Linear motor axes have no brake, so their carriages slide when a stage is carried. Each axis needs a removable tie between carriage and base. The yearly need is 400.

- Base: two M4 threads in its side, 18 mm apart along the travel. They open in a groove 0.8 mm deep and up to 12.5 mm high, which the tie has to bridge.
- Carriage: one M4 thread, midway between those two and 58.5 mm above them. The carriage's side stands 5 mm further out than the base's.
- Load: 500 N along the travel. This is about twice the weight of the heavier carriage and all it carries, with the stage stood on end.
- In use the tie is kept on a flat wall of the machine, which has the same three M4 threads. It must lie flat there and not get lost.
- It is fitted and removed by hand with one key, many times over.

The tie has to bridge a 5 mm step on one side and lie flat on the other. It is milled from 6061-T6 as a plate with a thick foot: 10 mm at the base, 5 mm at the carriage. Both seats are cut in one set-up, so the step is true and the screws do not pull the carriage sideways. The foot is 16 mm high, and so bears on the base's side above and below the groove. Anodising stands the handling.

It is 30 mm wide and 74.5 mm long. At 500 N the weakest section is where the foot ends, 50.5 mm from the carriage's screw: 25 N·m on 30 × 5 mm gives 34 MPa, far below yield.

The two foot screws resist turning as a pair: 500 × 58.5 / 18 = 1.6 kN each, which M4 steel screws can bear.

The holes are plain, 4.5 mm. The back is flat all over, so the same three holes hold the tie on the wall.

CAD program (CadQuery, mm):

```python
"""Transit lock: x runs along the travel and y up, from midway between the two foot screws; the flat back lies on z = 0, and the seats look to +z."""

import cadquery as cq

M4_CLEAR = 4.5
EAR_OVER = 5
LOCK_SPAN = 58.5
LOCK_W = 30
LOCK_T = 5
LOCK_END = 8
LOCK_SCREWS = 18


def lock_spots():
    """Two screws into the base, one into the carriage."""
    return [(-LOCK_SCREWS / 2, 0), (LOCK_SCREWS / 2, 0), (0, LOCK_SPAN)]


lock = (
    cq.Workplane("XY")
    .moveTo(0, LOCK_SPAN / 2)
    .rect(LOCK_W, LOCK_SPAN + 2 * LOCK_END)
    .extrude(LOCK_T + EAR_OVER)
    .edges("|Z")
    .fillet(3)
)
above_plate = (
    cq.Workplane("XY", origin=(0, LOCK_END, LOCK_T))
    .box(LOCK_W, LOCK_SPAN, EAR_OVER, centered=(True, False, False))
)
lock = lock.cut(above_plate)

# screw holes
screw_holes = (
    cq.Workplane("XY")
    .pushPoints(lock_spots())
    .circle(M4_CLEAR / 2)
    .extrude(LOCK_T + EAR_OVER)
)
lock = lock.cut(screw_holes)

result = lock
```
